The steering arm of a panel lifter swings between two steel cheeks, on one M12 bolt, and comes to rest against a second. Neither bolt should wear or be struck directly, so each needs a cover. One design should serve both places.

- Cheeks: 55 apart inside, within about 0.1.
- Bolts: 12 mm plain shank.
- At the pivot, two dry acetal bushes run on it. Their bore is 22.24 as made; pressed into the arm, 26.09 in a 26 hole, it closes to about 22.15.
- At the stop, two steel heels with hollows of 11 radius land on it, with about 12 kN in all.
- At the pivot, springs press the cheeks on friction linings with 4.5 kN. All of that force must reach the linings.
- Dusty air, no grease.
- 240 a year.

If this tube filled the gap between the cheeks, it would take the spring force and the arm would drop. It is therefore 54 long in a 55 gap and keeps its end play even as the linings wear a little.

The outside is 22. That runs with about 0.15 of play in the acetal bushes, once they are pressed in, and fills the heels' hollows at the stop, so the blow is spread. The bore is 12.5, which slides over the bolt and leaves a wall of 4.75. Both ends have 0.5 chamfers outside, so that they enter the bushes without scraping them.

Free-cutting steel turns quickly to a smooth surface, which dry acetal needs. A thin zinc coat keeps rust away without grease. Using one piece in both places doubles the batch and rules out a mix-up.

The part in CadQuery (millimetres):

```python
"""Arm sleeve. On a bolt's plain shank between the cheeks, with end play: one is the arm's journal, the other its stop."""

import cadquery as cq

ARM_W = 50
SLEEVE_D = 22
FRICTION = (32.5, 48, 0, 2.5)  # two dry linings on bare steel; the nut is set until they slip at 55 Nm, which takes about 4.5 kN, and the arm weighs 31
CHEEK_GAP = ARM_W + 2 * FRICTION[3]  # as the pivot bolt draws it; the cheeks are welded on a spacer 0.1 wider than tube and linings measure
SLEEVE_L = CHEEK_GAP - 1
SLEEVE = [(6.25, 0), (SLEEVE_D / 2 - 0.5, 0), (SLEEVE_D / 2, 0.5), (SLEEVE_D / 2, SLEEVE_L - 0.5), (SLEEVE_D / 2 - 0.5, SLEEVE_L), (6.25, SLEEVE_L)]

result = cq.Workplane("XZ").polyline(SLEEVE).close().revolve(360, (0, 0), (0, 1))
```
